This plate leads chips of 5 x 2.5 x 1.2 mm out of a vibrating bowl in one flat file.

Datum: bowl axis at seat level, x right, y rear.
- Bowl seat, with M4 threads at (12, 98.3), (49.9, 94.3), (61.2, 90.1); outboard support, with M4 at (103.5, -6), (103.5, 5).
- Keep outside the bowl's thin wall, radius 97 about (0, -5), up to 65°, and outside x = 96 where y < 0.
- Chips arrive at x = 0 along +x, with their wall at y = 91 and floor 3.5 above the seat. Surplus must fall back inward there.
- They leave along -y at (112, -33).
- 2 mm covers lie on top: M4 threads at (97.3, 63.2), (117, 25.4), (120.3, -18), (98.8, 31), (79.5, 59.6); 3 mm dowels at (5, 98.3), (37.4, 97.1).
- A queue may stand for minutes; no chip may turn or stack.
- 300 a year.

A thin chip catches on any joint, so the whole lane is one groove in one plate. It is 2.9 wide, 0.4 more than a chip, and 1.8 deep. Under a flat cover that passes one chip of 1.2, but neither two stacked nor one on edge.

The groove's outer wall runs along y = 91.3, turns on a radius of 91.3 about (22, 0) and ends straight. At the entry its floor lies 0.3 below the arriving chips and its wall 0.3 behind theirs, flared by 0.8 more, so they step down and never up. The inner side of the mouth tapers in at 9°.

The plate is 5 thick, which leaves 3.2 under the groove. It is 304 stainless against wear, laser-cut, with the groove milled, and tumbled. The support screws are countersunk to lie flush. The covers' threads are in the plate, and the dowel holes are a press fit. The underside of the outer edge is bevelled at 30°.

The part in CadQuery (millimetres):

```python
"""Outlet plate."""

from math import cos, radians, sin, tan
import cadquery as cq

CLEAR = {3: 3.4, 4: 4.5, 5: 5.5, 6: 6.6, 8: 8.5, 10: 11}
SUNK_D = {4: 9, 5: 11.2}  # countersinks for ISO 10642 heads


def polar(r, angle, centre=(0, 0)):
    return centre[0] + r * cos(radians(angle)), centre[1] + r * sin(radians(angle))


PIN_FIT = 0.02
BOWL_D = 228
FLAT_X = 96
TRACK_W, TRACK_R = 12, 86
LEFT, RIGHT = (0, TRACK_W / 4), (0, -TRACK_W / 4)  # the spiral is half circles about these two centres
JOINT = 0.2
STEP, LEAD_IN = 0.3, 0.8  # floor and wall step back from those along which the chips arrive, and the wall's mouth is flared
FENCE_AT, FENCE_R, FENCE_START = (0, -5), 97, 65  # the thin wall between bowl and outlet
LEDGE_W = 2
LEDGE_Y = TRACK_R + LEFT[1] + LEDGE_W  # the wall along which the chips arrive, where their ledge is narrowest
LANE_R = LEDGE_Y + STEP  # the outer wall of the outlet lane
LANE_AT = (22, 0)
OUTLET_END, PLATE_T, PLATE_BEVEL, BEVEL_ANGLE = -33, 5, 4, 30
CHIP_W = 2.5
CHIP_T = 1.2
ENTRY_R, WIPER_X, WIPER_ANGLE, MOUTH_ANGLE = 89, 5, 35, 9
GROOVE_W, GROOVE_H = CHIP_W + 0.4, 1.5 * CHIP_T  # the lane is one groove from wiper to outlet, and passes one flat part
GUIDE_W = 13
SCREW_R = LANE_R + 7
COVER_SCREW, SEAT_SCREW, SUNK_SCREW = (12, SCREW_R), polar(SCREW_R, 73.5, LANE_AT), polar(SCREW_R, 66.5, LANE_AT)
DOWELS = [(5, SCREW_R), polar(SCREW_R, 81, LANE_AT)]
DOWEL_D = 3
GUIDE_SCREWS = [polar(SCREW_R, 40, LANE_AT), polar(SCREW_R, 15, LANE_AT), (LANE_AT[0] + SCREW_R, -18)]
INNER_SCREWS = [polar(LANE_R - 8.5, a, LANE_AT) for a in (22, 46)]
SUPPORT_W = 15
PLATE_SCREWS = [(FLAT_X + SUPPORT_W / 2, y) for y in (-6, 5)]


def prism(*points):
    """A polygon, as thick as the plate."""
    return cq.Workplane("XY").polyline(points).close().extrude(PLATE_T)


def disc(r, centre):
    """A full circle, as thick as the plate."""
    return cq.Workplane("XY").moveTo(*centre).circle(r).extrude(PLATE_T)


def sector(first, last, centre=(0, 0)):
    """A wedge wider than the bowl, anticlockwise from first to last."""
    return prism(centre, *[polar(BOWL_D, first + (last - first) * k / 3, centre) for k in range(4)])


def fence(play):
    """The thin wall that the outlet passes behind, and all inside it."""
    return disc(FENCE_R + play, FENCE_AT).intersect(sector(-90, FENCE_START + play))


def lane(offset):
    """All that lies inside the wall of the outlet lane, moved out by offset."""
    r = LANE_R + offset
    return (
        cq.Workplane("XY")
        .moveTo(JOINT, r)
        .lineTo(JOINT, OUTLET_END)
        .lineTo(LANE_AT[0] + r, OUTLET_END)
        .lineTo(LANE_AT[0] + r, 0)
        .threePointArc(polar(r, 45, LANE_AT), (LANE_AT[0], r))
        .close()
        .extrude(PLATE_T)
    )


def entry_outline(back=0):
    """The outline of the cover, whose slanted front wipes parts that are stacked or on edge back into the bowl; the plate under it stands back."""
    wiper = (WIPER_X + back, LANE_R)
    return (
        lane(GUIDE_W)
        .intersect(sector(FENCE_START + JOINT, 95))
        .cut(disc(ENTRY_R, RIGHT))
        .cut(prism((0, 0), polar(GUIDE_W, -WIPER_ANGLE, wiper), wiper, (0, LANE_R + LEAD_IN)))
    )


def outlet_outline():
    corner = cq.Workplane("XY").box(BOWL_D, BOWL_D, PLATE_T, centered=False)
    return (
        lane(GUIDE_W)
        .cut(fence(JOINT))
        .cut(disc(TRACK_R + TRACK_W / 2, RIGHT))
        .cut(corner.translate((FLAT_X + JOINT - BOWL_D, -BOWL_D, 0)))
        .union(entry_outline(2 * STEP))
    )


edge, slope = LANE_AT[0] + LANE_R + GUIDE_W, tan(radians(BEVEL_ANGLE))
throat = (LANE_AT[0], LANE_R - GROOVE_W)

bevel = (
    cq.Workplane("XZ")
    .polyline([(edge - (PLATE_BEVEL + 1) * slope, -1), (edge + slope, -1), (edge + slope, PLATE_BEVEL + 1)])
    .close()
    .extrude(BOWL_D, both=True)
)
groove = (
    lane(0)
    .cut(lane(-GROOVE_W))
    .union(prism(throat, (0, throat[1]), polar(LANE_AT[0], 180 + MOUTH_ANGLE, throat)))
    .union(prism((0, LANE_R), (WIPER_X, LANE_R), (0, LANE_R + LEAD_IN)))
    .translate((0, 0, PLATE_T - GROOVE_H))
)

plate = (
    outlet_outline()
    .cut(bevel)
    .cut(groove)
    .copyWorkplane(cq.Workplane("XY", origin=(0, 0, PLATE_T)))
    .pushPoints([COVER_SCREW, SEAT_SCREW, SUNK_SCREW])
    .hole(CLEAR[4])
    .pushPoints(GUIDE_SCREWS + INNER_SCREWS)
    .hole(4)
    .pushPoints(DOWELS)
    .hole(DOWEL_D - PIN_FIT)
    .pushPoints(PLATE_SCREWS)
    .cskHole(CLEAR[4], SUNK_D[4], 90)
)

result = plate
```
